A drive wheel and a caster share one swinging arm on each side of a load carrier. From the wheel axle, forward and up: the arm turns 3° each way on a 40 mm hub at 245 forward, level with the axle. A caster shelf, 12 mm thick, starts at 275 forward with its top 22 up; its load reaches 6.1 kN, shared with a second plate. At the axle sits a gear motor with a 100 mm pilot and eight M6 screws on 115 mm; its 80 mm square motor, with a plug reaching 54 forward, has to pass through from outside. The wheel pushes up with 1.8 kN net of the link's load, 49 mm outside the arm's middle plane, and its torque peaks at 100 N m. A link pin, pressed in on a 12 mm spigot, sits 62 above the axle; a fork presses it down with up to 1.8 kN, 17.5 mm inside that plane. Buffers 82 mm behind the axle end the swing. A fixed 12 mm sensor crosses 110 forward, 40 up. 400 a year, indoors.

Hub, shelf root, motor seat, pin hole and toe lie in one plane, so the arm is a single 15 mm S355 plate, laser-cut, with the motor seat milled, the link pin's hole reamed to 12 H7 for its press fit, and the screw holes tapped. Hub and shelf are welded in.

The sensor decides the depth. At full swing the arm rises 7 mm there, so its top stays 25 mm above the axle and passes 2 mm under the sensor. That leaves a waist 52 mm deep: 1.8 kN x 160 mm plus the 100 N m of torque is 388 N m, which gives 57 MPa in bending. The wheel and the link also twist it: with the link at its full 1.8 kN the wheel pushes with 3.6 kN, and 3.6 kN x 49 mm plus 1.8 kN x 17.5 mm is 208 N m, or 64 MPa of shear. Together that is 125 MPa at most, about a third of the steel's yield strength.

Round the 100 mm seat the ring is 130 mm across. The motor's corners and plug are cut through it, so the gear motor comes out sideways. The shelf's root enters a slot, with an 8 mm lip below and a tapering rib above, 24 mm at its deepest. A toe behind the axle meets the buffers, and a round ear holds the link pin.

CAD program (build123d, mm):

```python
"""Rocker arm. Drawn flat about the axle: the drive wheel behind the pivot, a rib over the caster shelf ahead of it, an ear for the link pin, a toe between two buffers.

Forward is -x and up is +y; the levels in the constants count from the floor, 90 below the axle."""

import math
from build123d import *

HIGH = (Align.CENTER, Align.CENTER, Align.MAX)


def ring(count, circle, start=0.0):
    """Points on a bolt circle."""
    turns = [math.radians(start + 360 * k / count) for k in range(count)]
    return [(circle / 2 * math.cos(a), circle / 2 * math.sin(a)) for a in turns]


GROUND_CLEARANCE = 25
WHEEL_D = 180
AXLE_Z = WHEEL_D / 2
BASE_T = 5
WELD_GAP = 0.2
DECK_Z = GROUND_CLEARANCE + BASE_T  # top of the base plate
CASTER_X = 330
CASTER_H = 100
PIVOT_X = 245
PIVOT_Z = 90
ROCKER_SWING = 3
HUB_D = 40
BOSS_R = 30
SHELF_T, SHELF_X, SHELF_LIP = 12, 275, (8, 14)  # SHELF_X: its root; the lip under it: length, height
SHELF_TOP = CASTER_H + SHELF_T
NOSE_X = 368
NOSE_TIP_H = 8
NOSE_CREST_X = 300
NOSE_TOP = 136
ARM_T = 15
ARM_TOP = 115
ARM_WAIST = (160, 98)
ARM_HAUNCH = 42
ARM_RING_R = 65
ARM_TOE_X, ARM_TOE_H = 94, 22
BUFFER_D, BUFFER_H, BUFFER_X = 20, 15, 82  # one under the rocker's toe, one over it
BUFFER_GAP = round((BUFFER_X + BUFFER_D / 2 + PIVOT_X) * math.tan(math.radians(ROCKER_SWING)), 1)
ARM_Z = DECK_Z + BUFFER_H + BUFFER_GAP  # the rocker's underside
LINK_Z, LINK_EAR_R = 152, 14
LINK_SPIGOT_D = 12
WHEEL_SERVO = (80, 70, 90, 5, 19, 35, 88, 29, 18)
SERVO_SOCKET_H = 14
ENCODER_SOCKET_W = 22
REDUCER_D = 100
REDUCER_SCREWS = ring(8, 115, 22.5)
MOTOR_PLAY = 1  # where the wheel motor passes through the rocker


def face_at(z, up=1):
    """Places on a level face that looks up or down."""
    return lambda x, y: Location((x, y, z), (0 if up > 0 else 180, 0, 0))


def holes(points, d, z=0.0, depth=None, up=1):
    """Holes from the face at z, right through unless they have a depth."""
    with Locations(*[face_at(z, up)(*p) for p in points]):
        if depth:
            Cylinder(d / 2, depth, align=HIGH, mode=Mode.SUBTRACT)
        else:
            Hole(d / 2)


def motor_way():
    """The wheel motor's corners and sockets, which pass through the reducer's seat: the gear motor comes out sideways."""
    frame = WHEEL_SERVO[0]
    with BuildSketch() as way:
        RectangleRounded(frame + 2 * MOTOR_PLAY, frame + 2 * MOTOR_PLAY, 0.12 * frame + MOTOR_PLAY)
        RectangleRounded(frame / 2 + SERVO_SOCKET_H + 2 * MOTOR_PLAY, ENCODER_SOCKET_W + 2 * MOTOR_PLAY, 2, align=(Align.MAX, Align.CENTER))
    return way.sketch


LIP_X, LIP_Z = SHELF_X + SHELF_LIP[0], CASTER_H - SHELF_LIP[1]
CHIN = (PIVOT_X + BOSS_R * math.cos(math.radians(45)), PIVOT_Z - BOSS_R * math.sin(math.radians(45)))
NOSE = [(PIVOT_X, PIVOT_Z), CHIN, (LIP_X, LIP_Z), (LIP_X, SHELF_TOP), (NOSE_X, SHELF_TOP), (NOSE_X, SHELF_TOP + NOSE_TIP_H)]  # from a pivot out over its shelf: x and height


def shelf_slot(end):
    """Takes the root of the caster shelf at the front (-1) or rear (1)."""
    with BuildSketch() as slot:
        with Locations((end * CASTER_X, SHELF_TOP)):
            Rectangle(2 * (CASTER_X - SHELF_X), SHELF_T + WELD_GAP, align=(Align.CENTER, Align.MAX))
    return slot.sketch


toe_top = ARM_Z + ARM_TOE_H
with BuildPart() as arm:
    with BuildSketch() as outline:
        with Locations((0, -AXLE_Z)):
            Polygon((-NOSE_CREST_X, NOSE_TOP), *((-x, z) for x, z in NOSE[:1:-1]), (-PIVOT_X - BOSS_R / 2, ARM_Z), (-ARM_WAIST[1], ARM_Z), (-ARM_HAUNCH, AXLE_Z - ARM_HAUNCH), (0, ARM_Z), (ARM_TOE_X, ARM_Z), (ARM_TOE_X, toe_top),
                    (0, toe_top), (-ARM_HAUNCH, AXLE_Z + ARM_HAUNCH), *((-x, ARM_TOP) for x in ARM_WAIST[::-1]), (-PIVOT_X, NOSE_TOP), align=None)
        Circle(ARM_RING_R)
        with Locations((0, LINK_Z - AXLE_Z)):
            Circle(LINK_EAR_R)
        fillet(outline.vertices(), 3)
        with Locations((-PIVOT_X, PIVOT_Z - AXLE_Z)):
            Circle(BOSS_R)
        add(Pos(0, -AXLE_Z) * shelf_slot(-1), mode=Mode.SUBTRACT)
        add(motor_way(), mode=Mode.SUBTRACT)
    extrude(amount=ARM_T)
    holes([(0, 0)], REDUCER_D)
    holes([(-PIVOT_X, PIVOT_Z - AXLE_Z)], HUB_D + WELD_GAP)
    holes([(0, LINK_Z - AXLE_Z)], LINK_SPIGOT_D)
    holes(REDUCER_SCREWS, 6)

result = arm.part
```
